One press on this green key starts a laboratory centrifuge. The key passes a fingertip's push through the bezel to a small switch on a circuit board.

Datum, mm: top of the switch's button at rest; z along the key, outward.

- Switch: button 3.5 across, trips at 2.6 N, travel 0.25.
- Bezel: round opening of 14.7, from its rear seat at z 1.7 to its covered face at z 5.0. The opening leans 3.5° to the key's axis.
- Foam seal on the rear seat: 1 thick, opening 14. The key must squeeze it to 0.7 all round.
- The key goes in from behind and must not come out at the front.
- A gloved finger must find it and press it fully.
- 800 a year.

The key is a small polycarbonate cap, injection-moulded because shank, flange and switch pin then come as one part in one colour.

The shank is 14 mm across in the 14.7 mm opening. The opening's lean can use 3.3 × tan 3.5° = 0.2 mm of the 0.35 mm a side.

At the foot is a flange 16 mm across and 1 mm thick. It reaches 0.65 mm behind the opening's edge, which keeps the key in. Its upper face lies 0.7 mm under the seat and squeezes the foam as asked.

The key is 7.6 mm tall. Its domed top stands 2.6 mm above the face and still 2.35 mm when pressed, so a gloved finger reaches full travel.

Inside it is hollow, with a 1.5 mm side wall, since a solid plug would sink as it cools. A central pin of 2.2 mm remains and meets the switch's button. Shank, hollow and pin have 1° of draft.

The part in build123d (millimetres):

```python
"""Run key."""

from build123d import *

CUT, KEEP = Mode.SUBTRACT, Mode.INTERSECT
RUN_KEY = (14, 14)
KEY_SEAT = -3.5
KEY_FLANGE = 1
KEY_GAP = 0.7
KEY_Z = KEY_SEAT - KEY_GAP - KEY_FLANGE


def key_outline(size, grow=0, mode=Mode.ADD):
    w, h = (s + 2 * grow for s in size)
    return SlotOverall(w, h, mode=mode) if w > h else Circle(w / 2, mode=mode)


hollow = True
size = RUN_KEY
hollow = hollow

top = 2.4 - KEY_Z
with BuildPart() as key:
    with BuildSketch():
        key_outline(size)
    extrude(amount=top, taper=1)
    with Locations((0, 0, top - 1.1 * size[0] - 0.01)):
        Sphere(1.1 * size[0], rotation=(90, 0, 0), mode=KEEP)
    with BuildSketch():
        key_outline(size, 1)
    extrude(amount=KEY_FLANGE)
    if hollow:  # leaves a pin that presses the switch
        with BuildSketch():
            key_outline(size, -1.5)
            Circle(1.1, mode=CUT)
        extrude(amount=top - 2.6, taper=1, mode=CUT)

result = key.part
```
